The motor-driven drawer of a mains-powered bench instrument needs a front, 800 a year, to fill a recess 91 mm high, 14 mm deep in the middle and open at both ends across a bezel about 195 mm wide, and to run on with the bezel's face, which is bowed to R800 in plan. It shuts against the recess's back wall with 18 N (0.2 N m on a pinion of 11 mm radius); the drawer's upright mounting plate has its front face 2 mm behind that stop face, inside a mouth 156 mm wide and 8 to 81 mm above the recess's lower edge, with slots for M3 screws 50 mm either side of the middle, 38 and 72 mm up. Users may lean on it with about 25 N, the estimated load at which the machine starts to tip, and wipe it with 70% ethanol.

Seen from outside, this part is a piece of the bezel's bowed face, so I mould it to the same R800 curve, in PC-ABS that is flame-rated for a mains-powered housing. It is a shell, open at the back, whose rim meets the recess's wall and takes the 18 N of closing.

The rim is 89.8 mm high, which leaves a seam of 0.6 mm above and below. The level walls taper toward the front, so the part leaves its mould and the seams widen slightly.

The face is 2.5 mm thick. The level walls are 2 mm, against sink marks, and the inside corners along them have a radius of 1.25 mm; the two upright ones, where the face turns into the ends, have 3.5 mm.

Four bosses pass 2 mm through the mouth to reach the mounting plate, and are bored for M3 inserts. A hand leaning with 25 N acts 16 mm ahead of the plate, and the screw rows are 34 mm apart: 25 x 16 / 34 = 12 N, shared by the two upper inserts. The bores run on to the face wall, so no thick lump lies behind the visible surface.

The model, in FreeCAD:

```python
"""Drawer front, placed as in the instrument: x runs across from the middle, y to the rear and z up.

The recess's lower edge is at z = 26 and its back wall at y = -121.
"""

import math

import FreeCAD as App
import Part
from FreeCAD import Vector

HALF = 98.5
FRONT = -135
WALL, DRAFT = 2.5, 1
COVE_R = WALL / 2
LEDGE = 0.8  # level walls behind the front, as a share of the wall, so that the face doesn't sink over them
BOW = 800  # radius of the front in plan
CORNER_R = 6
COVER_Y = -72
DOOR_Y, DOOR_Z, DOOR_GAP = -121, (26, 117), 0.6
BOSS_D, INSERT_D, INSERT_L = 8, 4, 5
DOOR_SCREWS = [(s * 50, z) for s in (-1, 1) for z in (64, 98)]
DOOR_PLATE_Y = -119
LEAN = math.tan(math.radians(DRAFT))


def skin(inset=0):
    """The solid front of the housing at the height of the drawer, inset from its outer face."""
    low, high = DOOR_Z
    back = HALF - inset
    front = back - 100 * LEAN
    plan = Part.makePolygon([
        Vector(-back, COVER_Y, low),
        Vector(-front, COVER_Y - 100, low),
        Vector(front, COVER_Y - 100, low),
        Vector(back, COVER_Y, low),
        Vector(-back, COVER_Y, low),
    ])
    body = Part.Face(plan).extrude(Vector(0, 0, high - low))
    body = body.common(Part.makeCylinder(BOW - inset, high + 10, Vector(0, FRONT + BOW, 0)))
    corners = [e for e in body.Edges if e.BoundBox.ZLength > 10 and e.CenterOfMass.y < COVER_Y - 10]
    return body.makeFillet(CORNER_R - inset, corners)


def bosses(places, inside):
    """Screw bosses that run from (x, y, z) forward to the wall, bored for M3 inserts."""
    forward = Vector(0, -1, 0)
    posts = []
    for x, y, z in places:
        base = Vector(x, y, z)
        bore_end = base + Vector(0, -INSERT_L, 0)
        post = Part.makeCone(BOSS_D / 2 - 0.3, BOSS_D / 2 + 0.2, 50, base, forward)
        post = post.cut(Part.makeCylinder(INSERT_D / 2, INSERT_L, base, forward))
        post = post.cut(Part.makeCone(INSERT_D / 2, INSERT_D / 2 - 0.5, 45, bore_end, forward))
        posts.append(post.common(inside))
    return posts


def coved(form):
    """The hollow of a shell that is open at the back, rounded wherever its walls meet in a corner."""
    back = form.BoundBox.YMax
    edges = [e for e in form.Edges if e.BoundBox.ZLength < 10 and e.CenterOfMass.y < back - 1]
    return form.makeFillet(COVE_R, edges)


def door_form(inset=0):
    y = DOOR_Y + (2 - LEDGE) * inset
    low = DOOR_Z[0] + DOOR_GAP + LEDGE * inset
    high = DOOR_Z[1] - DOOR_GAP - LEDGE * inset
    taper = 50 * LEAN * 0.6
    side = Part.makePolygon([
        Vector(-HALF, y, low),
        Vector(-HALF, y, high),
        Vector(-HALF, y - 50, high - taper),
        Vector(-HALF, y - 50, low + taper),
        Vector(-HALF, y, low),
    ])
    return skin(inset).common(Part.Face(side).extrude(Vector(2 * HALF, 0, 0)))


door = door_form().cut(coved(door_form(WALL)))
door = door.fuse(bosses([(x, DOOR_PLATE_Y, z) for x, z in DOOR_SCREWS], skin(WALL - 0.3)))

result = door.removeSplitter()
Part.show(result)
```
